Moist HF in nitrogen reaches a manifold from a hose at one side, and this part carries it there. Take the datum at the middle of the manifold's header, on its axis; x runs along the header, z up.

- The header is 6.35 mm outside, with a 4.5 mm port in its upper side at x = 0.
- A cross tube, also 6.35 mm, lies at x = 136.5, z = 0, and must be cleared.
- The outer end takes a 1/4 in compression fitting, which grips 15.2 mm of tube and adds 20.6 mm of length. Its hose port must lie at least 200 mm out.
- A hood hangs at z = 66.
- The hose presses down with 5 N.
- Condensate in the long run must not flow to the manifold.
- 0.35 bar gauge, up to 20 l/min.

Condensate decides the shape: the long run slopes down 4.5° toward the hose, so liquid runs back to the supply. To allow that fall and still pass over the cross tube, the tube first rises from the header. It clears the cross tube by about 8 mm, and its highest point is 27 mm above the header's axis, well below the hood.

One bend of 14.3 mm radius joins the two runs. The tube is 316L, 6.35 x 0.9 mm, the size the fitting grips, and the long straight end gives the ferrules undistorted tube. With the fitting on, the hose port lies 239 mm out.

The lower end is milled to fit the header and welded over its port. The ears stop 1.2 mm from the header's axis, so they do not end in a feather edge.

There the hose's 5 N gives 5 x 239 / 18.5 = 65 MPa in the plain tube. A heavier hose needs its own support.

The model, in build123d:

```python
"""Inlet tube. The origin lies on the header's axis."""

from build123d import *

TUBE_D, TUBE_WALL, BEND_R = 6.35, 0.9, 14.3
TUBE_BORE = TUBE_D - 2 * TUBE_WALL
INLET_RISE = 25.4
INLET_REACH = 219
INLET_FALL = 4.5  # degrees: condensate runs back toward the supply
COPE_EAR = 1.2  # a coped end stops this far from the other tube's axis
INLET_END = Location((0, 0, INLET_RISE), (0, 90 + INLET_FALL, 0)) * Location((0, 0, INLET_REACH))


def tube_section(plane):
    with BuildSketch(plane) as sketch:
        Circle(TUBE_D / 2)
        Circle(TUBE_BORE / 2, mode=Mode.SUBTRACT)
    return sketch.sketch


with BuildPart() as inlet:
    with BuildLine() as path:
        FilletPolyline((0, 0, COPE_EAR), (0, 0, INLET_RISE), INLET_END.position, radius=BEND_R)
    sweep(tube_section(Plane.XY.offset(COPE_EAR)), path.line)
    Cylinder(TUBE_D / 2, 2 * TUBE_D, rotation=(0, 90, 0), mode=Mode.SUBTRACT)

result = inlet.part
```
